At the foot of a rainproof meter cabinet there is a wiring room that holds no meter. It needs a removable front cover that one person can fit with a single screw.

Take x from the cabinet's left side, heights from its lower edge, and depths from the plane on which all covers seat.

The screw is M5, at x 552, height 100. On the left, a 4 mm stud points left from a divider whose face is at x 202.5; its tip is at x 198, height 100, 12.5 mm behind the seat. A tongue of the floor, x 269–294 and 2.5–4 mm high, stands 1.2 mm in front of the seat and fixes the cover sideways.

The next cover to the left ends at x 196; the one above starts at height 214.5. A cross wall, 6 mm behind the seat, covers heights 203.5 to 223.5, and the floor has drain holes. The cabinet's side is at x 561.5 here, and widens to 566 from 24.5 mm behind the seat. Rain runs down the front. The welded cabinet varies a little. Make 2,000 a year.

One screw can hold only the right edge, so the left edge has to hook on. The cover is 1.5 mm galvanised sheet, laser cut with two bends and powder coated, which needs no dedicated tool for 2,000 a year.

It is 367 mm wide and 213.5 high, which leaves 2.5 mm to the cover on the left and 1 mm to the one above. Flanges 23 mm deep lap the divider and the cabinet's side, so rain has to turn a corner to get in at the sides. The right one ends before the side widens. The 1 mm joint at the top is open: what runs in there meets the cross wall, drips to the floor and drains.

A slot 4.6 mm wide in the left flange takes the stud. It enters from the rear edge and then slants at 45°: pushing the cover up 9 mm draws it in 9 mm. The screw then keeps it from dropping off again. Its hole is 7 mm, giving 1 mm all round for the cabinet's tolerance.

A 27 x 3.5 mm slot near the lower edge fits over the tongue with 1 mm free at each end.

CAD program (build123d, mm):

```python
"""Bottom blank. X runs from the cabinet's left side, Y up from its lower edge, Z toward the front; Z = 0 is the cover's outer face, 1.5 in front of the seat."""

import math
from build123d import *

T = 1.5  # sheet; the inside radius of its two bends is COVER_R
WIDTH = 566
FLOOR_Z = 2.5
METER_X = 382
COVER_FLANGE = 23
COVER_R = 3
BLANK_W = 367
BOTTOM_BLANK_Z = 213.5
TONGUE_X, TONGUE_W = 281.5, 25
SCREW_INSET = 14
END_SCREW_Z = (100, 1917)
BLANK_SCREWS = [(WIDTH - SCREW_INSET, z) for z in END_SCREW_Z]
HOOK_SLOT = 4.6
HOOK_Z = -14
HOOK_L = 9
HOOK_DRAW = (9, 2)
COVER_HOLE = 7
CUT = Mode.SUBTRACT
UP = (Align.CENTER, Align.CENTER, Align.MIN)


def bent(line, t=T, r=None):
    """Section of a bent sheet: the metal lies to the left of the line, and r is the inside radius of all bends, or a list of them."""
    radii = r if isinstance(r, list) else [r or t] * (len(line) - 2)
    near = [Vector(p) for p in line]
    ways = [(b - a).normalized() for a, b in zip(near, near[1:])]
    lefts = [Vector(-w.Y, w.X) for w in ways]
    far = [p + (a + b) * (t / (1 + a.dot(b))) for p, a, b in zip(near, lefts[:1] + lefts, lefts + lefts[-1:])]
    outside = [a.cross(b).Z > 0 for a, b in zip(ways, ways[1:])]
    with BuildSketch() as section:
        with BuildLine():
            FilletPolyline(*near, radius=[r + t if o else r for r, o in zip(radii, outside)])
            FilletPolyline(*far, radius=[r if o else r + t for r, o in zip(radii, outside)])
            Line(near[0], far[0])
            Line(near[-1], far[-1])
        make_face()
    return section.sketch


def fold_upright(line, y0, y1, t=T, r=None, mode=Mode.ADD):
    """Sheet with its bends along Y; the line is in X and Z."""
    extrude(Plane.XZ.offset(-y0) * bent(line, t, r), amount=y1 - y0, dir=(0, 1, 0), mode=mode)


def standing(plane, places, z0, z1):
    return [plane.location * Pos(x, y, z0) * Rot(0 if z1 > z0 else 180, 0, 0) for x, y in places]


def pad(size, z0, z1, places=((0, 0),), r=2, draft=0, mode=Mode.ADD, plane=Plane.XY):
    """Rounded rectangles, full size at z0 and narrowing toward z1 by the draft."""
    with BuildPart() as one:
        with BuildSketch():
            RectangleRounded(*size, r)
        extrude(amount=abs(z1 - z0), taper=draft)
    with Locations(*standing(plane, places, z0, z1)):
        add(one.part, mode=mode)


def pegs(d, z0, z1, places=((0, 0),), draft=0, mode=Mode.ADD, plane=Plane.XY):
    """Rounds, full size at z0 and narrowing toward z1 by the draft."""
    h = abs(z1 - z0)
    with Locations(*standing(plane, places, z0, z1)):
        if draft:
            Cone(d / 2, d / 2 - h * math.tan(math.radians(draft)), h, align=UP, mode=mode)
        else:
            Cylinder(d / 2, h, align=UP, mode=mode)


def holes(d, z0, z1, places=((0, 0),), draft=0, plane=Plane.XY):
    pegs(d, z0, z1, places, draft, CUT, plane)


def windows(size, z0, z1, places=((0, 0),), r=2, draft=0, plane=Plane.XY):
    pad(size, z0, z1, places, r, draft, CUT, plane)


def cover_line(x0, x1, face=0):
    return [(x1, -COVER_FLANGE), (x1, face), (x0, face), (x0, -COVER_FLANGE)]


BLANK_LINE = cover_line(METER_X - BLANK_W / 2, METER_X + BLANK_W / 2)


def hook_slot(y, draw):
    """Bayonet slot in the left flange: as the blank is pushed up, its stud draws it in so far."""
    with BuildSketch(Plane.YZ.offset(METER_X - BLANK_W / 2)) as slot:
        with BuildLine():
            Polyline((y, HOOK_Z), (y + HOOK_L, HOOK_Z - draw), (y + HOOK_L, -2 * COVER_FLANGE))
            offset(amount=HOOK_SLOT / 2)
        make_face()
    extrude(slot.sketch, amount=T, dir=(1, 0, 0), mode=CUT)


with BuildPart() as cover:
    fold_upright(BLANK_LINE, 0, BOTTOM_BLANK_Z, r=COVER_R)
    holes(COVER_HOLE, -T, 0, BLANK_SCREWS[:1])
    hook_slot(END_SCREW_Z[0], HOOK_DRAW[0])
    windows((TONGUE_W + 2, 3.5), -T, 0, [(TONGUE_X, FLOOR_Z + T)], r=0.5)

result = cover.part
```
